- 1,800 a year: six parallel fingers on a robot's vacuum fork, which lifts boards of 2,500 x 1,250 mm and 21 kg.
- Datum: the carrier bar's front face and the tine's axis.
- Bar side: three M8 screws on a 60 mm circle, one at the top, entering about 19 mm.
- Five suction cups with M8 stems, at 74, 324, 574, 824 and 1,074 mm from the bar. Their shoulders bear upward on a face 100 mm below the axis, and the stems rise 14.5 mm.
- On each stem sits a hose fitting, 15 mm wide and 17 high. A 6 mm hose links the fittings along the tine.
- Front end: a round nose with a 46.8 mm spigot, glued in.
- The tip should sag less than 1 mm under its own weight and its share of the board.

Tube, cup rail and screw bosses can all lie in one section, so I extrude it. At 1,800 a year, about 2 km of profile, the die soon pays against welded brackets. 6063-T6 suits a thin, intricate shape.

The tube is 76 mm across with 3 mm walls. Without the rail its second moment is 459,000 mm⁴. Over 1,106 mm the tip sags 0.2 mm under its own weight of about 4 kg and 0.2 mm under the board.

Three ports inside the wall are extruded to 6.75 mm and tapped M8, 24 deep. They leave a 47 mm circle free for the nose's spigot.

Under the tube a 4 mm web carries a flange 28 mm wide and 6 thick, with five 8.5 mm holes. The web stands at the flange's edge, not in its middle. Fittings and hose therefore lie above the cups and are reached from the open side.

The part in FreeCAD (millimetres):

```python
"""Tine."""

import math
import FreeCAD as App
import Part
from FreeCAD import Vector


def polar(radius, angle):
    return radius * math.cos(math.radians(angle)), radius * math.sin(math.radians(angle))


def circle_of(radius, count, start=0.0):
    return [polar(radius, start + 360 * k / count) for k in range(count)]


PITCH = {8: 1.25}
BEAM_FRONT = 176
TINE_LENGTH = 1106
TINE_D, TINE_WALL, PORT_R, PORT_D = 76, 3, 30, 13
TINE_PORTS = circle_of(PORT_R, 3, 90)
TINE_RAIL = [(-14, -34), (-14, -100, 1), (14, -100, 1), (14, -94, 1), (-10, -94, 2), (-10, -35)]
CUP_AT = [250 * k for k in range(1, 6)]
CUP_HOLES = [Part.makeCylinder(8.5 / 2, 6, Vector(0, -100, x - BEAM_FRONT), Vector(0, 1, 0)) for x in CUP_AT]
TINE_THREADS = [Part.makeCylinder(8 / 2, 24, Vector(x, y, 0)) for x, y in TINE_PORTS]


def outline(corners):
    """A face from corners (x, y) or (x, y, radius)."""
    spans = []
    for k, (x, y, *r) in enumerate(corners):
        here = Vector(x, y, 0)
        back, on = ((Vector(*corners[i % len(corners)][:2], 0) - here).normalize() for i in (k - 1, k + 1))
        half = back.getAngle(on) / 2
        if r and r[0]:
            leg = r[0] / math.tan(half)
            spans.append((here + back * leg, here + (back + on).normalize() * (r[0] / math.sin(half) - r[0]), here + on * leg))
        else:
            spans.append((here,))
    edges = []
    for span, following in zip(spans, spans[1:] + spans[:1]):
        if len(span) == 3:
            edges.append(Part.Arc(*span).toShape())
        if (following[0] - span[-1]).Length > 1e-6:
            edges.append(Part.LineSegment(span[-1], following[0]).toShape())
    return Part.Face(Part.Wire(edges))


def bars(diameter, points):
    """Round bars over the whole length of the tine."""
    return [Part.makeCylinder(diameter / 2, TINE_LENGTH, Vector(x, y, 0)) for x, y in points]


tine = Part.makeCylinder(TINE_D / 2, TINE_LENGTH)
tine = tine.fuse(outline(TINE_RAIL).extrude(Vector(0, 0, TINE_LENGTH))).removeSplitter()
tine = tine.cut(Part.makeCylinder(TINE_D / 2 - TINE_WALL, TINE_LENGTH))
tine = tine.fuse(bars(PORT_D, TINE_PORTS)).removeSplitter()
tine = tine.cut(bars(8 - PITCH[8], TINE_PORTS))
tine = tine.cut(CUP_HOLES + TINE_THREADS)

result = tine.removeSplitter()
Part.show(result)
```
